A thermocouple-fed magnet holds this moving piece for as long as a gas flame burns. Distances are from the face that meets the poles.

- Poles: two D-shaped faces, each 6.0 mm wide and 2.3 mm thick, with inner edges 2.8 mm apart.
- Hold 1.9 N with 3.5 ampere-turns at most; let go at 0.9 ampere-turns or more, every time.
- Stem: 3 mm shank stepping down to a 2 mm hollow tail, 1.5 mm long, which is flared at 45° to 2.6 mm. The flare must stay behind the pole face, with about 0.15 mm of end play so that this piece can rock.
- Stop: a plastic ring, 3.2 to 4.7 mm across, on the far face.
- Cover round it: 12.6 mm bore.
- Hand push from the stem's shoulder: 100 N.
- 40,000 landings, up to 150 °C.
- Yearly need: 100,000.

Holding and letting go set opposite demands on the gap. A 0.05 mm shim at each pole would need 37 ampere-turns. So the piece is 48% nickel iron, annealed in hydrogen and lapped, with 2 microns of hard chrome. The chrome is the non-magnetic gap that lets it drop, and it takes the wear. Dirt of a micron matters, so holding has to be tested on each one.

It is a plain disc, blanked and pierced from strip, 9.5 mm across and 1.5 mm thick. The narrowest flux path, across the hole, is 10.5 mm² and carries about 0.49 T, far from saturation.

The 2.1 mm hole is loose on the 2 mm tail. A 90° countersink, 3.7 mm wide on the pole side, takes the flare and keeps it 0.15 mm behind the face even when the stem is pushed fully in. Under 100 N, bending across the hole stays near 35 MPa.

The part in CadQuery (millimetres):

```python
"""Armature. Chrome and lapping leave 2.3 microns at each pole: it holds 1.9 N from about 2.6 ampere-turns (0.47 T) and lets go at about 1.0 ampere-turn."""

import cadquery as cq

ARMATURE_D, ARMATURE_T, ARMATURE_HOLE_D, COUNTERSINK_D = 9.5, 1.5, 2.1, 3.7

armature = (
    cq.Workplane("XY")
    .circle(ARMATURE_D / 2)
    .extrude(ARMATURE_T)
    .faces("<Z")
    .workplane()
    .cskHole(ARMATURE_HOLE_D, COUNTERSINK_D, 90)
)

result = armature
```
